Design the top of a router's vacuum table. A full-size sheet of porous MDF lies on it and draws the work down through its own face.

Datum: the table's centre.

- Size 1,500 square; edge rails are screwed to all four sides, each with M6 screws at ±225 and ±675 from the side's middle, 7.5 above the tubes.
- Frame below: four level tubes at y = -637.5, -412.5, 337.5 and 637.5, each with M6 threads at x = ±262.5 and ±637.5.
- Suction stubs, 50 outside, come up 8 above the tubes at x = -112.5, y = 337.5 and 637.5, each with a 5 mm O-ring round it.
- Seal to the MDF with foam cord, 6.35 wide and 7.9 high, standing 2.4 proud.
- Vacuum 0.8 bar; work up to 200 kg.
- The machine will skim the top true with its own cutters.
- Our router's table is narrower than this part. 60 a year.

Air must reach the whole underside of the MDF while the MDF stays flat. So I rout a plenum 1,460 square and 10 deep into 25 mm 6061 plate and leave 361 studs standing, 20 square at 75 pitch. At 0.8 bar each carries 75² x 0.08 = 450 N, about 1 MPa. Aluminium can be skimmed by the machine's own spindle.

The rim is 20 wide and holds a groove 6 wide and 5.5 deep, which grips the cord and leaves it 2.4 proud. Sixteen M6 screws sink into the 15 mm floor, midway between studs. Their holes open into the plenum, so each head sits on a 1 mm bonded seal; the counterbores are 7 deep to take both.

The two ports are 52, which just fits the 55 between studs. From below each has a recess 64 wide and 3.8 deep, so the 5 mm O-ring is squeezed. Each side has four M6 threads for the rails. The top is routed one half at a time, as the plate is wider than the router's table.

The part in FreeCAD (millimetres):

```python
"""Grid top. The studs carry a full-size sheet of porous MDF, which seals on the gasket and draws work of any size down through its face.
The machine skims the studs and the rim true to its own axes."""

import FreeCAD as App
import Part
from FreeCAD import Vector

UP, DOWN = Vector(0, 0, 1), Vector(0, 0, -1)
RIGHT, LEFT = Vector(1, 0, 0), Vector(-1, 0, 0)
BACK, FRONT = Vector(0, 1, 0), Vector(0, -1, 0)


def row(count, pitch, middle=0):
    return tuple(middle + pitch * (k - (count - 1) / 2) for k in range(count))


def grid(xs, ys, zs=0):
    """All points with these coordinates; each is a number or a tuple."""
    xs, ys, zs = (v if isinstance(v, tuple) else (v,) for v in (xs, ys, zs))
    return [Vector(x, y, z) for x in xs for y in ys for z in zs]


PITCH = {3: 0.5, 4: 0.7, 5: 0.8, 6: 1, 8: 1.25, 10: 1.5, 12: 1.75, 16: 2, 24: 3}
TAP_DRILL = {3: 2.5, 4: 3.3, 5: 4.2, 6: 5, 8: 6.8, 10: 8.5, 12: 10.2, 16: 14, 24: 21}
CLEAR = {3: 3.4, 4: 4.5, 5: 5.5, 6: 6.6, 8: 9, 10: 11, 12: 13.5, 16: 17.5}
SINK = {5: 10, 6: 11, 8: 15, 10: 18, 12: 20}
TABLE = 1540
EDGE = (20, 72)
TOP, TOP_THICK = TABLE - 2 * EDGE[0], 25
PLENUM, PLENUM_DEPTH, PLENUM_CORNER = 1460, 10, 12
STUD, STUD_PITCH, STUDS = 20, 75, 19
GASKET, GASKET_PROUD, GASKET_LOOP, GASKET_CORNER = (6, 7.9), 2.4, 1480, 20  # a 6.35 cord, as its groove grips it
CROSS_Y = tuple(STUD_PITCH * k for k in (-8.5, -5.5, 4.5, 8.5))
TOP_SCREWS = tuple(STUD_PITCH * k for k in (-8.5, -3.5, 3.5, 8.5))
EDGE_SCREWS, EDGE_SCREW_Z = row(4, 450), 7.5
PORT_X, PORT_Y, PORT = -1.5 * STUD_PITCH, CROSS_Y[2:], 52
PORT_RECESS = (64, 3.8)


def holes(part, d, points, way, depth):
    return part.cut([Part.makeCylinder(d / 2, depth, p, way) for p in points])


def tapped(part, m, points, way, depth):
    """Blind threads, drilled three pitches deeper."""
    part = holes(part, m, points, way, depth)
    return holes(part, TAP_DRILL[m], points, way, depth + 3 * PITCH[m])


def counterbored(part, m, points, way, through, sink=None):
    part = holes(part, CLEAR[m], points, way, through)
    return holes(part, SINK[m], points, way, sink or m + 1)


def rounded(wide, high, radius, z, thick, wall=0):
    block = Part.makeBox(wide, high, thick, Vector(-wide / 2, -high / 2, z))
    block = block.makeFillet(radius, [e for e in block.Edges if e.BoundBox.ZLength > thick / 2])
    if wall:
        block = block.cut(rounded(wide - 2 * wall, high - 2 * wall, radius - wall, z, thick))
    return block


def gasket_loop(z, thick):
    return rounded(GASKET_LOOP + GASKET[0], GASKET_LOOP + GASKET[0], GASKET_CORNER + GASKET[0] / 2, z, thick, GASKET[0])


floor = TOP_THICK - PLENUM_DEPTH
groove = GASKET[1] - GASKET_PROUD
piece = Part.makeBox(TOP, TOP, TOP_THICK, Vector(-TOP / 2, -TOP / 2, 0))
piece = piece.cut(rounded(PLENUM, PLENUM, PLENUM_CORNER, floor, PLENUM_DEPTH))
piece = piece.cut(gasket_loop(TOP_THICK - groove, groove))
piece = counterbored(piece, 6, grid(TOP_SCREWS, CROSS_Y, floor), DOWN, floor)
piece = holes(piece, PORT, grid(PORT_X, PORT_Y), UP, floor)
piece = holes(piece, PORT_RECESS[0], grid(PORT_X, PORT_Y), UP, PORT_RECESS[1])
for way in (LEFT, RIGHT, FRONT, BACK):
    points = [way * (TOP / 2) + UP.cross(way) * s + UP * EDGE_SCREW_Z for s in EDGE_SCREWS]
    piece = tapped(piece, 6, points, way * -1, 14)

stud_row = row(STUDS, STUD_PITCH)
corner = Vector(STUD / 2, STUD / 2, 0)
studs = [Part.makeBox(STUD, STUD, PLENUM_DEPTH, p - corner) for p in grid(stud_row, stud_row, floor)]
piece = piece.fuse(studs).removeSplitter()

result = piece
Part.show(result)
```
